On each end of a warehouse pallet cart, a towing thread and a rescue socket lie flush in a flat steel strip, and this plate carries the cart's name and keeps dirt out of both until a breakdown, when it is taken off with a hand tool. From the towing thread's centre, its 11 mm hole is at 0, the socket's 21 mm hole 45 mm to the left, a key switch begins 122 mm to the right, and the strip reaches 26 mm up and 28 down. It bears no load, and 600 are needed a year.

Two holes to cover and a name to show ask for a flat plate. I laser-cut it from 1 mm aluminium 5052, which can't rust where the paint gets scratched, and paint it.

It is 150 x 28 mm, centred on the towing thread. That covers the 21 mm socket hole with 3.5 mm above and below, and ends 47 mm short of the key switch. Four 3.4 mm holes for M3 screws sit 4 mm in from the edges, at 142 x 20 mm, well clear of both openings, so the thin sheet is held flat at all its corners. The corners are rounded to 2 mm.

The model, in CadQuery:

```python
"""Nameplate."""

import cadquery as cq

CLEAR = {3: 3.4, 4: 4.5, 5: 5.5, 6: 6.6, 8: 9, 10: 11}  # ISO 273 medium
NAMEPLATE = (150, 28, 1)
NAMEPLATE_SCREWS = (142, 20)

result = (
    cq.Workplane("XY")
    .box(*NAMEPLATE, centered=(True, True, False))
    .edges("|Z")
    .fillet(2)
    .faces(">Z")
    .workplane(origin=(0, 0, 0))
    .rarray(*NAMEPLATE_SCREWS, 2, 2)
    .hole(CLEAR[3])
)
```
